Design one pivot pin that serves at three places in a hand-tightened pipe clamp, 150,000 a year in all. At each place it crosses two aluminium cheeks whose outer faces are 16.2 mm apart, with seats reamed to 3.0 mm right through. Between them, centred, is a slot: 2.4 mm wide at the two hinges, where a steel link 2.28 mm thick turns on the pin, and 6.6 mm wide at the third place, where a bolt's eye turns. Both moving pieces have 3.1 mm holes.

The pin must stay put in the cheeks without loose fasteners, and must not stand proud of them. The link pulls across it with up to 2.1 kN, the bolt with up to 2 kN. Clamps are wiped with alcohol and baked at 150 °C.

Bending across the wide slot sets the strength: 2000 × 6.6 / 8 = 1650 N·mm on a 2.96 mm pin gives some 650 MPa. Stainless 420 can be hardened for this and needs no plating, which would change the fit. The pin is cut from wire, sized and chamfered in one blow, knurled, hardened and passivated.

The plain part is 0.04 mm under the seats, so it slides through both cheeks, and 0.14 mm under the eyes, so link and bolt swing freely. Only the last 4 mm is knurled, to 3.1 mm, and bites into one cheek. Beside the wide slot a cheek is 4.8 mm thick, so the knurl ends 0.7 mm short of the slot and never touches the moving eye. One pin therefore suits all three places.

At 16 mm long it sits about 0.1 mm below each face. A 0.3 mm chamfer leads in the plain end.

CAD program (OpenSCAD, mm):

```openscad
// Pin.

$fn = 96;

pin_seat_d = 3;  // reamed through both cheeks
pin_d = pin_seat_d - 0.04;
pin_l = 16;
pin_chamfer = 0.3;
knurl_d = 3.1;  // bites into the upper cheek
knurl_l = 4;

// Radius and height, from the plain end to the knurled one.
module pin_profile() {
    plain = pin_d / 2;
    knurl = knurl_d / 2;
    step = pin_l - knurl_l;
    polygon([
        [0, 0],
        [plain - pin_chamfer, 0],
        [plain, pin_chamfer],
        [plain, step],
        [knurl, step + pin_chamfer],
        [knurl, pin_l - pin_chamfer],
        [knurl - pin_chamfer, pin_l],
        [0, pin_l]
    ]);
}

module pin() {
    rotate_extrude() pin_profile();
}

pin();
```
